A soccer robot's arm has no hand: this piece is the outer side of the forearm, and its end presses on the floor when the robot gets up. It is screwed to the elbow servo's horn, which has a 10 mm pilot and M2.5 threads on a 22 mm circle, four of them at 45 degrees to the arm. Along the forearm it meets two webs, 4 mm thick, whose middles lie 9 mm to each side of the centreline. Measured from the elbow axis, each has M2.5 threads at 51, 138 and 187 mm and a tab 8 mm long at 94.5; the webs end at 203. The tip must reach at least 240 mm. It takes 24 N in any direction, and the servo gives up to 6 N m. Six a year.

I make the forearm's side and its hand from one plate of 3 mm 6061-T6, cut by laser with all its holes. It is 29 mm wide along the webs, then tapers to a tip of 4 mm radius at 266 mm.

Past the webs the plate stands alone for 63 mm. A sideways push of 24 N toward the webs bends it there with 1.5 N m, which gives 1512 / (29 x 9 / 6) = 35 MPa. A push outward lifts it off the webs' ends, so it bends from the last screws, 79 mm from the tip. There 24 x 79 = 1896 N mm meets a section less two holes of 2.9 mm: 1896 / (23.2 x 9 / 6) = 54 MPa, and 6061-T6 yields at 240. As the moment falls toward the tip, so can the width.

In its own plane the plate must carry the servo's torque. Four X-braced windows leave 3.5 mm strips, 25.5 mm apart. At 6 N m each takes 235 N, or 22 MPa, even if the plate works alone. Slots take the webs' tabs, so the screws don't carry the shear alone. The round elbow end leaves 2.5 mm outside the horn's screws.

CAD program (FreeCAD, mm):

```python
"""Forearm blade."""

import math

import FreeCAD as App
import Part
from FreeCAD import Vector

RAIL = 3
WEB = 4
M25 = 2.5
CLEAR = {M25: 2.9}  # ISO 273, medium
TAB = 8
TAB_PLAY = 0.4
RIB = 3.5
WINDOW_R = 1.5

PILOT_HOLE = 10.3
MEDIUM_CIRCLE, MEDIUM_THREAD = 22, M25
CHEEK_R = 15
FOREARM = 266
FORE_WEB_Y, FORE_HALF = 9, 14.5
FORE_SCREWS, FORE_TIP_SCREW = (-51, -138), -187
FORE_POINT = -203
TIP_R = 4


def holes(points, d):
    return [Part.makeCylinder(d / 2, RAIL, Vector(x, y, 0)) for x, y in points]


def upright(solid):
    return [e for e in solid.Edges if abs(e.CenterOfMass.z - RAIL / 2) < 1e-6]


def mirrored(x, ys):
    return [(way * x, y) for way in (1, -1) for y in ys]


def mean(values):
    return sum(values) / len(values)


def bay(x0, x1, y0, y1):
    """A truss opening braced by X."""
    x, y = (x0 + x1) / 2, (y0 + y1) / 2
    run = math.hypot(x1 - x0, y1 - y0)
    # half a rib, measured along x and along y
    dx = RIB / 2 * run / (y1 - y0)
    dy = RIB / 2 * run / (x1 - x0)
    windows = []
    for corners in (
        [(x0 + dx, y0), (x1 - dx, y0), (x, y - dy)],
        [(x1, y0 + dy), (x1, y1 - dy), (x + dx, y)],
        [(x1 - dx, y1), (x0 + dx, y1), (x, y + dy)],
        [(x0, y1 - dy), (x0, y0 + dy), (x - dx, y)],
    ):
        points = [Vector(px, py, 0) for px, py in corners]
        window = Part.Face(Part.makePolygon(points + points[:1])).extrude(Vector(0, 0, RAIL))
        windows.append(window.makeFillet(WINDOW_R, upright(window)))
    return windows


def horn_points(circle, count):
    return [(circle / 2 * math.cos(a), circle / 2 * math.sin(a)) for a in (math.radians(45 + k * 360 / count) for k in range(count))]


def horn_holes(circle, thread, count):
    """Pilot and bolt circle of a Dynamixel horn or idler."""
    return holes([(0, 0)], PILOT_HOLE) + holes(horn_points(circle, count), CLEAR[thread])


def slots(points, wide, long):
    wide, long = wide + TAB_PLAY, long + TAB_PLAY
    return [Part.makeBox(wide, long, RAIL, Vector(x - wide / 2, y - long / 2, 0)) for x, y in points]


def web_seats(y, screws, length=TAB):
    """A rail's screw holes and slots for a front and a back web."""
    return holes(mirrored(y, screws), CLEAR[M25]) + slots(mirrored(y, [mean(screws)]), WEB, length)


def forearm_side():
    """The horn's holes, the webs' seats and the first three windows."""
    top, low = FORE_SCREWS
    return (
        horn_holes(MEDIUM_CIRCLE, MEDIUM_THREAD, 4)
        + web_seats(FORE_WEB_Y, FORE_SCREWS)
        + bay(-11, 11, top + 5, -18)
        + bay(-11, 11, mean(FORE_SCREWS) + 8, top - 5)
        + bay(-11, 11, low + 5, mean(FORE_SCREWS) - 8)
    )


def blade_outline():
    """A round end about the origin, sides tangent to it, and a point with a round tip."""
    far = FORE_POINT + 10
    lean = math.acos(CHEEK_R / math.hypot(FORE_HALF, far)) - math.atan2(abs(far), FORE_HALF)
    right = [
        Vector(CHEEK_R * math.cos(lean), CHEEK_R * math.sin(lean), 0),
        Vector(FORE_HALF, far, 0),
        Vector(FORE_HALF, FORE_POINT, 0),
        Vector(TIP_R, TIP_R - FOREARM, 0),
    ]
    left = [Vector(-p.x, p.y, 0) for p in right]
    cheek = Part.Arc(right[0], Vector(0, CHEEK_R, 0), left[0]).toShape()
    tip = Part.Arc(left[-1], Vector(0, -FOREARM, 0), right[-1]).toShape()
    return Part.Wire([cheek, *Part.makePolygon(left).Edges, tip, *Part.makePolygon(right[::-1]).Edges])


blade = Part.Face(blade_outline()).extrude(Vector(0, 0, RAIL))
blade = blade.makeFillet(20, [e for e in upright(blade) if abs(e.CenterOfMass.y - FORE_POINT) < 1e-6])
blade = blade.cut(
    forearm_side()
    + holes(mirrored(FORE_WEB_Y, [FORE_TIP_SCREW]), CLEAR[M25])
    + bay(-11, 11, FORE_TIP_SCREW + 5, FORE_SCREWS[1] - 5)
)

result = blade
Part.show(result)
```
